The stator of a two-pole, 230 V, 50 Hz shaded-pole motor is a 12 mm pile of identical sheets; please design the sheet. Positions are radius and angle from the shaft axis, seen from the fan, with the poles at 90° and 270°.

- Rotor: 24 mm across, turning anticlockwise.
- Housing seat: 58 mm.
- Two 2.9 mm clamping screws at 24.5 mm, 0° and 180°.
- Two 2 mm rivets at 25.8 mm, 100° and 280°.
- One 2.9 mm tapping screw for earth at 25.8 mm, 84°.
- Copper shading wire, 1.5 mm: legs at 13.3 mm, 140° and 15.7 mm, 169°, repeated half a turn on.
- Housing keys up to 1.95 mm wide, at 265°, reaching in to radius 27.8.
- Each pole carries 2,500 turns of 0.125 mm wire over 1.15 mm insulation, the two in series.

The fan must start and run up unaided. We build 100,000 motors a year.

Alternating flux calls for thin, insulated sheet: coated electrical steel M400-50A, 0.5 mm thick, 24 to a stack. At 2.4 million sheets a year a progressive die is the obvious process, so inside corners of the windows have 0.3 mm radii.

The flux is at most 230 / (4.44 x 50 x 5,000) = 0.21 mWb. A 13 mm pole then runs at 1.3 T, and the 5.5 mm yoke, carrying half, at about 1.6 T. The yoke bulges inward round the clamping screws to make up for their holes.

The 24.6 mm bore leaves a 0.3 mm gap. Under each leading tip it is relieved by 0.7 mm, to help the rotor past a dip in torque as it runs up. The shading wire's inner leg lies in a 1.6 mm hole with a 0.8 mm mouth to the bore; the outer leg lies in a notch at the shoe's back. The key notch is behind a pole, where the flux parts.

The part in FreeCAD (millimetres):

```python
"""Stator lamination."""

import FreeCAD as App
import Part
from FreeCAD import Vector

SCREW_R, SCREW_ANGLE = 24.5, -60
CLEAR_D = 3.2
KEY_ANGLE = 205
SHEET_T = 0.5
STATOR_D, YOKE_R, BULGE_R = 58, 23.5, 5.5
BORE_D, POLE_W, SHOE_R, SHOE_Y, TIP_GAP = 24.6, 13, 15.5, 1.5, 2.5
RELIEF, RELIEF_ANGLE = 0.7, 55  # a wider gap under each leading tip carries the rotor past its dip in torque
PUNCH_R = 0.3
RIVET_HOLE = 2.1
RIVET_R, RIVET_ANGLE, EARTH_ANGLE = 25.8, 100, 84
NOTCH_W, NOTCH_R = 2.1, 27.5  # takes the shells' keys, behind a pole, where the flux parts
EARTH_PILOT = 2.5
SHADE_HOLE = 1.6
SHADE_MOUTH = 0.8
SHADE_IN, SHADE_OUT = (13.3, 140), (15.7, 169)  # radius and angle of the two legs: the rotor turns anticlockwise

ORIGIN, Z = Vector(0, 0, 0), Vector(0, 0, 1)


def disc(r, radius, angle):
    """A disc of radius r, centred at a polar position."""
    return Part.makeCylinder(r, SHEET_T, Vector(radius, 0, 0)).rotated(ORIGIN, Z, angle)


def windows():
    """The two winding windows between yoke and poles."""
    room = Part.makeCylinder(YOKE_R, SHEET_T)
    for angle in (0, 180):
        room = room.cut(disc(BULGE_R, SCREW_R, angle))
    room = room.cut(Part.makeBox(POLE_W, STATOR_D, SHEET_T, Vector(-POLE_W / 2, -STATOR_D / 2, 0)))
    for angle in (90, -90):
        room = room.cut(disc(SHOE_R, SHOE_Y, angle))
    return room


def notch():
    box = Part.makeBox(NOTCH_W + PUNCH_R, NOTCH_W, SHEET_T, Vector(NOTCH_R, -NOTCH_W / 2, 0))
    corners = [
        e for e in box.Edges
        if e.BoundBox.ZLength > SHEET_T / 2 and e.CenterOfMass.x < NOTCH_R + PUNCH_R
    ]
    return box.makeFillet(PUNCH_R, corners).rotated(ORIGIN, Z, KEY_ANGLE - SCREW_ANGLE)


relief_r = BORE_D / 2 + RELIEF
relief = Part.makeCylinder(relief_r, SHEET_T, ORIGIN, Z, RELIEF_ANGLE)

sheet = Part.makeCylinder(STATOR_D / 2, SHEET_T)
sheet = sheet.cut(windows())
sheet = sheet.cut(Part.makeCylinder(BORE_D / 2, SHEET_T))
sheet = sheet.cut(relief)
sheet = sheet.cut(relief.rotated(ORIGIN, Z, 180))
sheet = sheet.cut(Part.makeBox(2 * SHOE_R + 1, TIP_GAP, SHEET_T, Vector(-SHOE_R - 0.5, -TIP_GAP / 2, 0)))

corners = [
    e for e in sheet.Edges
    if e.BoundBox.ZLength > SHEET_T / 2 and abs(e.CenterOfMass.x) < YOKE_R
]
sheet = sheet.makeFillet(PUNCH_R, corners)

mouth = Part.makeBox(SHADE_HOLE, SHADE_MOUTH, SHEET_T, Vector(SHADE_IN[0] - SHADE_HOLE, -SHADE_MOUTH / 2, 0))
for turn in (0, 180):
    sheet = sheet.cut(mouth.rotated(ORIGIN, Z, SHADE_IN[1] + turn))

for radius, angle, count, d in ((*SHADE_IN, 2, SHADE_HOLE), (*SHADE_OUT, 2, SHADE_HOLE), (SCREW_R, 0, 2, CLEAR_D),
                                (RIVET_R, RIVET_ANGLE, 2, RIVET_HOLE), (RIVET_R, EARTH_ANGLE, 1, EARTH_PILOT)):
    for i in range(count):
        sheet = sheet.cut(disc(d / 2, radius, angle + i * 360 / count))

result = sheet.cut(notch()).removeSplitter()
Part.show(result)
```
